Please design the spring that shuts a socket lid outdoors. All positions are from the axis of its hinge pin.

The lid swings 95°. Shut, it needs at least 130 N·mm to press its seal. A thumb lifts it 86 mm from the pin and should never need more than 10 N.

The spring goes round a plastic bush 9.8 mm across, between two arms 17.4 mm apart, and there must stay within a radius of 7.2 mm. On the fixed side it pushes on a notch 1.9 mm wide, 7.7 mm right of the middle, in a wall 16.3 to 18.7 mm behind the pin; the notch's bottom is 6.75 mm below the axis. On the lid it pushes on a flat web in front of the pin, also 6.75 mm from the axis. Quantity: 100,000 a year.

Rain reaches the hinge, so the wire is stainless spring steel 301. It is coiled with two straight legs of 19 mm, which reach the wall and the web.

Wire of 1.5 mm on a 12 mm mean diameter puts the legs' undersides at 6 + 0.75 = 6.75 mm. Ten coils take 16.9 of the 17.4 mm. With the legs, the rate is 190,000 × 1.5⁴ / (64 × 12 × 10.5) = 119 N·mm per radian, 2.1 per degree.

Wound up 75° when shut, it gives about 160 N·mm. At 95° open it gives 360 N·mm, which is 4.2 N at the thumb. The stress there is 32 × 360 / (π × 1.5³) = 1,090 MPa, and about 1,200 at the coil's inside.

Opening the lid tightens the coils, to about 10.4 mm inside at 95°, still clear of the bush.

CAD program (CadQuery, mm):

```python
"""Lid spring, drawn as it sits with the lid 60° open, wound up 75 + 60 = 135°.

Don't coil it to this shape: relaxed, it has 135° less turn, 3519° of coil on a mean diameter of 12 * 3654 / 3519 = 12.46 mm.
The origin is on the pin's axis, level with the notch 7.7 mm right of the middle; x points down, y to the front, z to the left.
"""

from math import cos, radians, sin
import cadquery as cq

LID_POSE = 60
WIRE = 1.5
COIL_R = 6
COIL_PITCH = 1.52
COILS = 10
LEG = 19
LEG_DIP = 6
COIL_ANGLE = COILS * 360 - LEG_DIP + LID_POSE
COIL_LONG = COIL_PITCH * COIL_ANGLE / 360


def polar(radius, angle):
    return radius * cos(radians(angle)), radius * sin(radians(angle))


coil = cq.Wire.makeHelix(COIL_PITCH, COIL_LONG, COIL_R).Edges()[0]
start, end = coil.startPoint(), coil.endPoint()
legs = (
    cq.Edge.makeLine(cq.Vector(COIL_R, -LEG, 0), start),
    cq.Edge.makeLine(end, end + cq.Vector(*polar(LEG, COIL_ANGLE + 90), 0)),
)
turns = [coil.trim(coil.paramAt(n / COILS), coil.paramAt((n + 1) / COILS)) for n in range(COILS)]
path = cq.Wire.assembleEdges([legs[0], *turns, legs[1]])

spring = (
    cq.Workplane("ZX", origin=(COIL_R, -LEG, 0))
    .circle(WIRE / 2)
    .sweep(path, isFrenet=True, transition="transformed")
)

result = spring
```
